- Carries a lift carriage on its ball nut.
- Datum: screw axis and upper face of the nut's flange; y forward, z up.
- Nut: 36 mm body reaching up to z 44. Six M6 screws come up through the flange on a 47 mm circle, at 0° and ±45° on both sides.
- Until they are tightened the nut must be free to shift 0.3 mm any way, to find the screw's axis.
- Carriage plate: rear face at y 30; M6 screws at x ±26, z 8 and 32, standing out 11.5 mm from that face.
- Free space: 28 mm behind the axis, 65 mm to either side, up to z 60.
- Force along the screw: 543 N working, 2,100 N peak.
- 200 a year.

The bracket sits on top of the flange, so the carriage's weight presses the joint together instead of pulling on its screws. It is milled from 6061 bar, 66 x 53 x 40 mm. Bore and flange face are cut in one set-up, which keeps them square.

The bore is 36.6 mm and gives the nut its 0.3 mm all round. Six M6 threads, 12 mm deep, take the flange screws.

At the peak, 2,100 N acts 30 mm from the carriage plate, a moment of 63 N m. The two rows of plate screws are 24 mm apart, so each screw sees about 1.3 kN, which M6 carries with 11.5 mm engaged in the 14 mm aluminium thread.

The rear wall ends 23 mm behind the axis and clears the column by 5 mm.

CAD program (OpenSCAD, mm):

```openscad
// Nut bracket. The origin is the brief's, but y points to the rear here: the carriage plate is at y -30.

$fn = 96;
eps = 0.01;

SIDES = [-1, 1];
PITCH = 1;  // M6
DRILL_POINT = 140;
THREAD_DEPTH = 14;
LEAD_IN = 0.5;
WEB_T = 6;
PAD_T = 12;
BLOCK_H = 30;
AXIS_Y = -WEB_T - 28;  // centre height of size 15 screw supports
CHEEK_T = 22;
CHEEK_Y = -PAD_T - BLOCK_H;
CARRIAGE_BACK = CHEEK_Y - CHEEK_T;
NUT_BRACKET_W = 66;
NUT_BRACKET_H = 40;
NUT_BRACKET_REAR = 23;
NUT_FLOAT = 0.6;  // the nut finds the screw's axis in the bracket's bore before its flange is tightened
NUT_BRACKET_SCREWS = [for (i = SIDES, z = [8, 32]) [i * 26, z]];
BALL_NUT_D = 36;
BALL_CIRCLE = 47;
BALL_NUT_HOLES = [for (s = SIDES, a = [-45, 0, 45])
    [s * BALL_CIRCLE / 2 * cos(a), BALL_CIRCLE / 2 * sin(a)]];

face = CARRIAGE_BACK - AXIS_Y;

// Holes open at z 0 and go down along -z.

// A blind thread, drilled three pitches deeper.
module tap(size, depth) {
    core = (size - PITCH) / 2;
    drilled = depth + 3 * PITCH;
    rotate_extrude()
        polygon([
            [0, eps],
            [size / 2, eps],
            [size / 2, -depth],
            [core, -depth],
            [core, -drilled],
            [0, -drilled - core / tan(DRILL_POINT / 2)]
        ]);
}

// A through bore with a lead-in.
module seat(d, depth) {
    rotate_extrude()
        polygon([
            [0, eps],
            [d / 2 + LEAD_IN + eps, eps],
            [d / 2, -LEAD_IN],
            [d / 2, -depth - eps],
            [0, -depth - eps]
        ]);
}

difference() {
    translate([-NUT_BRACKET_W / 2, face, 0])
        cube([NUT_BRACKET_W, NUT_BRACKET_REAR - face, NUT_BRACKET_H]);

    rotate([180, 0, 0])
        seat(BALL_NUT_D + NUT_FLOAT, NUT_BRACKET_H);

    for (p = BALL_NUT_HOLES)
        translate([p[0], p[1], 0])
            rotate([180, 0, 0])
                tap(6, 12);

    for (p = NUT_BRACKET_SCREWS)
        translate([p[0], face, p[1]])
            rotate([90, 0, 0])
                tap(6, THREAD_DEPTH);
}
```
